- Four of these centre a glass vessel by the ground rim of its flange, and keep the glass off steel.
- Datum: the vessel's axis, and the top of the steel collar on which the pad lies.
- Flange: 242 mm across, its top 11 mm above the datum. Play wanted: 0.5 mm a side.
- The collar's steel begins 122.5 mm from the axis; the pad must stand in front of it.
- Two M3 threads in the collar, 125 mm out and 23 mm to either side of the pad's centre line.
- A steel lid closes 14 mm above the datum; nothing may touch it.
- Outward the room ends 139 mm from the axis.
- Side loads are only those of placing the glass by hand. Steam at 121 °C.
- Quantity: 1,200 a year.

Glass is going to slide down against this pad, so it should be soft, slippery and steam-proof: PTFE. The shape is a flat arc, milled from plate, which suits a batch of this size without a mould.

The inner face has a radius of 121.5 mm, the rim's 121 plus 0.5 mm of play. It stands 1 mm in front of the collar's steel, so the glass meets PTFE first. In steam the pad grows less than 0.1 mm inward from its screws, so the play remains.

At 12 mm high it covers the rim's edge by 1 mm and stays 2 mm below the lid.

It is 86 mm wide and reaches out to 132 mm. That leaves at least 3 mm of material beside the 3.4 mm screw holes. These are countersunk to 7.1 mm, so the heads lie below the top face.

The part in CadQuery (millimetres):

```python
"""Flange pad. Centres the flange by its ground rim, and keeps it off the steel; the lid stays 2 above it."""

import cadquery as cq

PAD_PLAY = 0.5
PAD_R, PAD_W, PAD_H, PAD_SCREW, PAD_SINK = 132, 86, 12, (125, 23), 7.1
FLANGE_D = 242

pad = (
    cq.Workplane("XY")
    .circle(PAD_R)
    .circle(FLANGE_D / 2 + PAD_PLAY)
    .extrude(PAD_H)
    .intersect(cq.Workplane("XY").box(PAD_R, PAD_W, PAD_H, centered=(False, True, False)))
    .faces(">Z")
    .workplane(origin=(0, 0, 0))
    .pushPoints([(PAD_SCREW[0], side * PAD_SCREW[1]) for side in (-1, 1)])
    .cskHole(3.4, PAD_SINK, 90)
)

result = pad
```
